We need 1.03 million stator sheets a year for a ten-pole servo motor. The field in its iron alternates at 250 Hz, and every watt lost in the iron has to leave without a fan.

The rotor is 52.6 mm across. An aluminium housing with a 90 K7 bore is shrunk on hot and must still centre the stack when warm. Two 4 mm dowels at 270 degrees reach in to 43.2 mm from the axis and take the torque. Plastic end caps have 2 mm pegs at 41.8 mm radius, at 0, 150 and 210 degrees.

There are twelve coils, one to a tooth, with a tooth at 0 degrees. Each has 32 turns of wire up to 1.094 mm over its enamel, inside a 0.5 mm slot lining. The winding needle needs a free lane of 2.5 mm between coils. A tooth carries up to 9.3 mWb per metre of stack.

At 250 Hz thin sheet pays, so this is 0.35 mm M270-35A, coated with bonding varnish. A progressive die suits a million a year.

The bore is 54, which leaves 0.7 mm to the rotor. Teeth are 6.5 wide: 9.3 mWb/m over 6.5 mm is 1.43 T. The yoke carries half of that, and at a slot's middle it is 3.4 mm thick, or about 1.4 T. The rest is left to copper. The slots open 2.6 mm, just wider than the needle's lane.

The outside is 90.1, for a shrink fit of at least 0.09. A new die cuts this size and wears larger, so the tolerance runs upward, +0.095/0.

The dowels' notch, 4.1 wide and 2 deep, lies behind a tooth, where the yoke is thicker than at a slot. The three 2.1 mm peg holes lie behind teeth too, and first serve the stacking pins.

CAD program (CadQuery, mm):

```python
"""Stator lamination."""

import math
import cadquery as cq

PIN_D = 4
STATOR_SHEET = 0.35
STATOR_D, STATOR_BORE = 90, 54
SHRINK_FIT = 0.1  # centres the stack and carries its heat, and the dowels take the torque
NOTCH_ANGLE, NOTCH_WIDE, NOTCH_DEEP = 270, PIN_D + 0.1, 2  # behind a tooth; slides over the dowels, and fills with resin when the stator is potted
TEETH = 12
TOOTH_PITCH = 360 / TEETH
TOOTH_WIDTH = 6.5
SHOE_BACK, YOKE_FACE = 28.4, 40.25  # the one along the slot, the other along the tooth
SLOT_MOUTH = 2.6  # as wide as the lane that the winding needle has between two coils
SLOT_CORNER = 0.4
PEG_ANGLES = (0, 150, 210)  # uneven, so that the end caps fit one way only
PEG_AT = 41.8
PEG_HOLE = 2.1


def polar(radius, angle):
    return radius * math.cos(math.radians(angle)), radius * math.sin(math.radians(angle))


def turned(place, angle):
    (x, y), (c, s) = place, polar(1, angle)
    return x * c - y * s, x * s + y * c


def both_sides(*corners):
    """Corners on one side of the x axis, and back along the other."""
    return [*corners, *[(x, -y) for x, y in reversed(corners) if y]]


def slot_side(inset, gap):
    """Half of a slot's wall, about +x, set in by inset: the lip under the shoe, the tooth's flank, and the yoke up to the slot's middle."""
    half, flank, lip = math.radians(TOOTH_PITCH / 2), TOOTH_WIDTH / 2 + inset, SHOE_BACK + inset
    return [
        (lip, -gap / 2), (lip, (flank - lip * math.sin(half)) / math.cos(half)),
        turned((YOKE_FACE - inset, flank), -TOOTH_PITCH / 2), ((YOKE_FACE - inset) / math.cos(half), 0)]


def slot_corners():
    """One slot, about +x, from inside the bore to the yoke and back."""
    return both_sides((STATOR_BORE / 2 - 2, -SLOT_MOUTH / 2), *slot_side(0, SLOT_MOUTH))


slot = (
    cq.Workplane("XY")
    .polyline(slot_corners()).close()
    .extrude(STATOR_SHEET)
    .edges("|Z").filter(lambda e: abs(e.Center().y) > SLOT_MOUTH)  # the corners beside the teeth
    .fillet(SLOT_CORNER)
)

notch = (
    cq.Workplane("XY")
    .center(STATOR_D / 2, 0)
    .rect(2 * NOTCH_DEEP, NOTCH_WIDE)
    .extrude(STATOR_SHEET)
    .edges("|Z").fillet(SLOT_CORNER)
    .rotate((0, 0, 0), (0, 0, 1), NOTCH_ANGLE)
)

lamination = (
    cq.Workplane("XY")
    .circle((STATOR_D + SHRINK_FIT) / 2)
    .circle(STATOR_BORE / 2)
    .extrude(STATOR_SHEET)
)
for i in range(TEETH):
    lamination = lamination.cut(slot.rotate((0, 0, 0), (0, 0, 1), (i + 0.5) * TOOTH_PITCH))

lamination = (
    lamination.cut(notch)
    .pushPoints([polar(PEG_AT, angle) for angle in PEG_ANGLES])
    .circle(PEG_HOLE / 2)
    .cutThruAll()  # for the stacking pins, and then the end caps' pegs
)

result = lamination
```
